A pipette's eight-channel head hangs from its handle on a hollow spindle, 10,000 a year, which turns full circle by hand and lets a 4.2 mm pushrod with a 7.2 mm head work inside it. Heights are from the head's lower edge: a drive bar rises to 41.36 mm; the head's fork has an opening 7.4 mm wide and 7.5 mm deep from 42.85 to 47.45; a 3 mm guide shaft, 7.1 mm behind the axis, ends at 46.5 and must not escape forward, and its 4.5 mm bearing reaches 45.1; the pushrod's 7 mm spring, up to 8.6 N, needs a seat at 49. An M16 x 1 nut, slipped on from below, supports the spindle at 80.75 on an 11.3 mm lip, a friction ring of 11.5 mm bore and 1.5 mm cord needs a 1.25 mm gap below the handle's foot at 84, and the handle's bore narrows from 11.62 mm there to 11.15 at 106.5, while one nozzle 31.5 mm off the axis may take 25 N upward.

Three things meet here: a swivel, a fixed hold in the head and a clear way for the pushrod. One PEI moulding does all three, split along its axis, with a core pin from each end.

The upper spigot tapers with the handle's bore, so the play stays 0.15 mm across over 22 mm of guide. A flange 14.6 mm across and 2 mm thick rests on the nut's lip and leaves the ring its 1.25 mm. Below it nothing exceeds 11 mm, so the nut slips on from below.

In the fork the stem is a 7.4 mm square, which makes it turn with the head. This is also its weakest section. An outer nozzle bends it with 25 x 31.5 = 790 N mm; over 60 mm³ that is 13 MPa, little for PEI.

The bore steps from 4.8 to 7.5 mm at 49 mm, and the step seats the spring. A small key, 2.4 mm wide, stands just before the guide shaft and shuts its way out. The lowest rim is scalloped to clear the bearing.

The part in build123d (millimetres):

```python
"""Stem."""

import math
from build123d import *

def span(middle, width):
    return middle - width / 2, middle + width / 2


HEAD_Z = 66
GRIP_Z = 158
STROKE = 16
BLOW_OUT = 5
TRAVEL = STROKE + BLOW_OUT
OVERTRAVEL = 0.5  # left to the pistons beyond both stops of the actuator, which finds its zero on the upper one
PLATE_T = 2.5
SADDLE_Z = 12
THREAD_L = 8
RING_GAP = 1.25
STEM_FLANGE = (7.3, 2)
LIP_Z = -THREAD_L - RING_GAP - STEM_FLANGE[1]
HEAD_WALL = 1.5
FLANGE_Z = HEAD_WALL + 0.06
CUP_H = 9
PUSHBAR_Z = FLANGE_Z + CUP_H + TRAVEL + OVERTRAVEL
PUSHBAR_H = 5.8
SOCKET_H = 3
SOCKET_Z = PUSHBAR_Z + PUSHBAR_H + SOCKET_H
GUIDE_Y = 7.1
BEARING_D = 4.5
BEARING_TOP, GUIDE_TOP = 44.6, 46.6
STEM_D, STEM_Z, STEM_SQUARE, STEM_BORE_D, SPRING_SEAT = 11, SOCKET_Z + OVERTRAVEL, 7.4, 4.8, 49
FORK_Z = (42.8, 47.5)
FORK_HOLLOW = (44.1, 45.5)


def block(x, y, z):
    return Solid.make_box(x[1] - x[0], y[1] - y[0], z[1] - z[0], Plane((x[0], y[0], z[0])))


def post(x, y, d, tip, root, draft=0.6):
    """A round boss or hole along z, d across at its tip and wider toward its root."""
    plane, length = Plane((x, y, tip), z_dir=(0, 0, root - tip)), abs(root - tip)
    if not draft:
        return Solid.make_cylinder(d / 2, length, plane)
    return Solid.make_cone(d / 2, d / 2 + length * math.tan(math.radians(draft)), length, plane)


def both_sides(edge):
    return [*edge, *((-x, y) for x, y in reversed(edge))]


r, (flange_r, flange_t) = STEM_D / 2, STEM_FLANGE
flange, top = GRIP_Z - HEAD_Z + LIP_Z, GRIP_Z - HEAD_Z + SADDLE_Z + PLATE_T
with BuildPart() as stem:
    add([post(0, 0, STEM_D, STEM_Z, flange, 0), post(0, 0, 2 * flange_r, flange, flange + flange_t, 0), post(0, 0, STEM_D, top, flange + flange_t)])
    chamfer(stem.edges().sort_by(Axis.Z)[-1], 0.3)
    with BuildSketch(Plane.XY.offset(FORK_Z[0] + 0.03)):
        Circle(r + 1)
        Polygon(*both_sides([(STEM_SQUARE / 2 - 0.05, -STEM_SQUARE / 2), (STEM_SQUARE / 2, 0), (STEM_SQUARE / 2 - 0.05, STEM_SQUARE / 2)]), align=None, mode=Mode.SUBTRACT)
    extrude(amount=FORK_Z[1] - FORK_Z[0] - 0.06, mode=Mode.SUBTRACT)
    add(block(span(0, 2.4), (0, r - 0.05), (FORK_HOLLOW[1], GUIDE_TOP - 0.1)))  # key before the guide shaft
    add([post(0, 0, 7.5, SPRING_SEAT, top, 0.5), post(0, 0, STEM_BORE_D, SPRING_SEAT, STEM_Z), post(0, GUIDE_Y, BEARING_D + 0.6, STEM_Z, BEARING_TOP, 0)], mode=Mode.SUBTRACT)

result = stem.part
```
